This plate is the backbone of a small indoor robot: it joins the drive unit in front to the castor behind, and carries a phone and a circuit board. Measured from the middle of the drive axle, x forward and y left, its neighbours bring M3 screws at these points: six posts of the drive unit at x = 14.13 and -34.13, y = 0 and ±20.32; two phone cradles at x = -8, y = ±32; four castor spacers at x = -58 and -82, y = ±9.5; and two board screws at x = -67.08, y = ±31. A hand may press 100 N on it at x = -33.5, and the castor then pushes up 42 N at x = -79. The drive wheels' inner faces stand at y = ±42.5. Ten are needed a year, with no money for tooling.

Everything mounts on one level, so a flat plate will do. Laser-cut acrylic needs no tool, and a changed hole pattern costs only a new file.

The outline is 104 x 73 mm with 3 mm corners. It runs from x = 18.5 to -85.5, just far enough to take in the front posts and the rear castor screws. The latter keep 1.8 mm of material to the edge, the least on the plate. At 73 mm wide it stays 6 mm inside each wheel.

Thickness follows from the hand load. At the rear posts the moment is 42 N x 45 mm = 1.9 N m, on a width of 73 - 3 x 3.4 = 62.8 mm. At 3 mm thick that gives 20 MPa; at 2 mm it would be 45, too near acrylic's 70.

The fourteen screw holes are 3.4 mm, which leaves the M3 screws some play. There are also six spare 3.0 mm holes.

The part in CadQuery (millimetres):

```python
"""Main deck; the origin is the middle of its underside, 33.5 behind the drive axle."""

import cadquery as cq

SIDES = (-1, 1)  # right, left
M3_FREE = 3.4
PITCH = 2.54
SERVO_MID = -10  # middle of the six posts, from the drive axle
POST_X = 9.5 * PITCH  # posts, from their middle
POSTS = [(s * POST_X, row * PITCH) for s in SIDES for row in (-8, 0, 8)]
DECK_POSTS = [(SERVO_MID + x, y) for x, y in POSTS]
DECK_L, DECK_W, ACRYLIC_T, DECK_CORNER, DECK_X = 104, 73, 3, 3, -33.5
SPARE_D = 3
SPARE_HOLES = [(x, s * y) for x, y in ((2.5, 13), (-22.5, 13), (-81, 15.5)) for s in SIDES]
CRADLE_X = -8
CRADLE_Y = 32
CRADLE_SCREWS = [(CRADLE_X, s * CRADLE_Y) for s in SIDES]
CASTOR_X = -70
PLATE_PITCH = (24, 19)
CASTOR_SCREWS = [(CASTOR_X + end * PLATE_PITCH[0] / 2, s * PLATE_PITCH[1] / 2) for end in SIDES for s in SIDES]
BOARD_X = -62
BOARD_HOLES = [(-2 * PITCH, s * 31) for s in SIDES]
BOARD_SCREWS = [(BOARD_X + x, y) for x, y in BOARD_HOLES]


def deck_screws():
    """The screw holes of the main deck, in the robot's frame."""
    return DECK_POSTS + CRADLE_SCREWS + CASTOR_SCREWS + BOARD_SCREWS


deck = (
    cq.Workplane("XY")
    .rect(DECK_L, DECK_W)
    .extrude(ACRYLIC_T)
    .edges("|Z")
    .fillet(DECK_CORNER)
    .faces(">Z")
    .workplane(origin=(0, 0, 0))
    .pushPoints([(x - DECK_X, y) for x, y in deck_screws()])
    .hole(M3_FREE)
    .faces(">Z")
    .workplane(origin=(0, 0, 0))
    .pushPoints([(x - DECK_X, y) for x, y in SPARE_HOLES])
    .hole(SPARE_D)
)

result = deck
```
